A glazed steel cabinet needs many small lugs on its frame tubes, and a few on the sheet of its eaves, to which panels and panes are screwed from outside; some hold door magnets with an M5 stud, or stop a door. There are 61 in a machine, four of them on the control frame for the clear cover over the lanes, and 1,220 a year. A lug stands out from the side of a square tube with a 2 or 3 mm wall. The sheet in front of it starts 2 mm from the tube. The thickest pane is 6 mm toughened glass with 12 mm holes, and the rim of a hole must stay two glass thicknesses from the pane's edge. Someone leaning on a pane may put 300 N on one lug. The cabinet is wiped with alcohol.

One shape for every place keeps the welding jig and the stock simple, and at this number a laser-cut blank is the cheapest way to make it.

The glass sets the reach. From the tube come 2 mm of joint, 12 mm of glass and 6 mm to the hole's centre, 20 mm in all; I put the thread at 22 mm.

The blank is 34 x 30 mm in 5 mm stainless. Five millimetres gives an M5 thread one diameter of depth, so no nut is needed behind it. With 300 N at 22 mm the root bends with 6.6 N m, or 53 MPa, far below yield.

The 30 mm side is welded to the tube. The two free corners are rounded to 6 mm, so they do not catch hands or hoses.

The part in OpenSCAD (millimetres):

```openscad
/*
Tab. Welded to a tube at -x; a panel is screwed to its face.

The origin is on the thread's axis, in the face that the panel lies on; the tube's side is at x = -22.
*/

$fn = 96;

TAB_T = 5;
TAB_W = 30;
TAB_HOLE = 22;
TAB_L = 34;
TAB_R = 6;
eps = 0.01;

// Holes that go down from z = 0, and out through the far face.
module drill(d, depth) {
    translate([0, 0, -depth - eps])
        cylinder(d = d, h = depth + 2 * eps);
}

module outline() {
    hull() {
        translate([-TAB_HOLE, -TAB_W / 2])
            square([TAB_L - TAB_R, TAB_W]);
        for (side = [-1, 1])
            translate([TAB_L - TAB_HOLE - TAB_R, side * (TAB_W / 2 - TAB_R)])
                circle(TAB_R);
    }
}

difference() {
    translate([0, 0, -TAB_T])
        linear_extrude(TAB_T)
            outline();
    drill(5, TAB_T);
}
```
